The undriven end of a tilting cradle turns in a ball bearing, and cables cross from the cradle to the base through the middle of that bearing. This part joins the cradle to the bearing.

Datum: the cradle plate's outer face, on the tilt axis.

- Plate: a recess 112 mm across and 3 mm deep, with six M10 threads on an 80 mm circle.
- Bearing: 100 × 150 × 24 mm, its near face 50 mm out. The inner ring turns with this part and must not creep.
- A ring screwed on behind the bearing keeps it in place, but must not squeeze it.
- A plastic cable sleeve, 55.8 mm outside, runs right through.
- Radial load: 3 kN in work, 6 kN in a crash stop. No torque.
- Swing: ±90°. Workshop dust.
- Quantity: 300 a year.

Cables set the size here, and strength follows easily. The bore is 56 mm for the sleeve, with a 2 mm chamfer at the cradle's end. Even 6 kN at 62 mm from the plate bends the 112 mm body with only about 3 MPa.

It is all round, so it is turned from C45 bar in two chuckings and then drilled. The body is 111.9 mm and drops into the recess. A shoulder 53 mm from its inner end sets the bearing's place. The journal is 100.02 mm, a light press fit that stops the inner ring creeping.

The journal is 24.05 mm long, 0.05 more than the bearing. The retaining ring therefore seats on the trunnion's end, and the screws clamp solid steel without loading the bearing. Six 11 mm holes run the full length, so one set of long M10 screws holds ring, trunnion and plate together. They leave 6.5 mm of wall to the bore and 4.5 mm to the journal.

The part in CadQuery (millimetres):

```python
"""Trunnion. Z = 0 is its inner end, on the recess's floor, 3 mm inside the plate's outer face; Z points out to the bearing."""

import math
import cadquery as cq

CLEAR = {3: 3.4, 4: 4.5, 5: 5.5, 6: 6.6, 8: 9, 10: 11, 12: 13.5}
PILOT_PLAY = 0.1
BEARING_GRIP = 0.02
LEAD = 1  # lead-in chamfers


def polar(r, angle):
    return (r * math.cos(math.radians(angle)), r * math.sin(math.radians(angle)))


def circle_of(r, count, first=0):
    return [polar(r, first + 360 * k / count) for k in range(count)]


BASE_X = 388  # outer faces of the uprights
UPRIGHT_T = 20
INNER_X = BASE_X - UPRIGHT_T
FLANGE_T = 20
FLANGE_X = INNER_X - FLANGE_T
CHEEK_X = 286
CHEEK_T = 20
RECESS = 3  # depth of the recess in the cradle's plate
OUTPUT_X = CHEEK_X + CHEEK_T - RECESS
TRUNNION_BOLTS = circle_of(40, 6, 30)
IDLER_BEARING = (100, 150, 24)
IDLER_BEARING_AT = 8
TRUNNION_D = 112
TRUNNION_BORE = 56
TRUNNION_SHOULDER = FLANGE_X + IDLER_BEARING_AT - OUTPUT_X
RETAINER_PLAY = 0.05  # the ring seats on the trunnion, so the screws press solid steel; it only backs the pressed-on bearing
TRUNNION_L = TRUNNION_SHOULDER + IDLER_BEARING[2] + RETAINER_PLAY

CABLE_MOUTH = 2  # chamfer where cables enter a bore

body, journal = TRUNNION_D - PILOT_PLAY, IDLER_BEARING[0] + BEARING_GRIP
result = (
    cq.Workplane("XY")
    .circle(body / 2)
    .extrude(TRUNNION_SHOULDER)
    .faces("<Z")
    .edges()
    .chamfer(LEAD)
    .faces(">Z")
    .workplane()
    .circle(journal / 2)
    .extrude(TRUNNION_L - TRUNNION_SHOULDER)
    .faces(">Z")
    .edges()
    .chamfer(LEAD)
    .faces(">Z")
    .workplane()
    .hole(TRUNNION_BORE)
    .faces("<Z")
    .edges(cq.selectors.RadiusNthSelector(0))
    .chamfer(CABLE_MOUTH)
    .faces(">Z")
    .workplane()
    .pushPoints(TRUNNION_BOLTS)
    .hole(CLEAR[10])
)
```
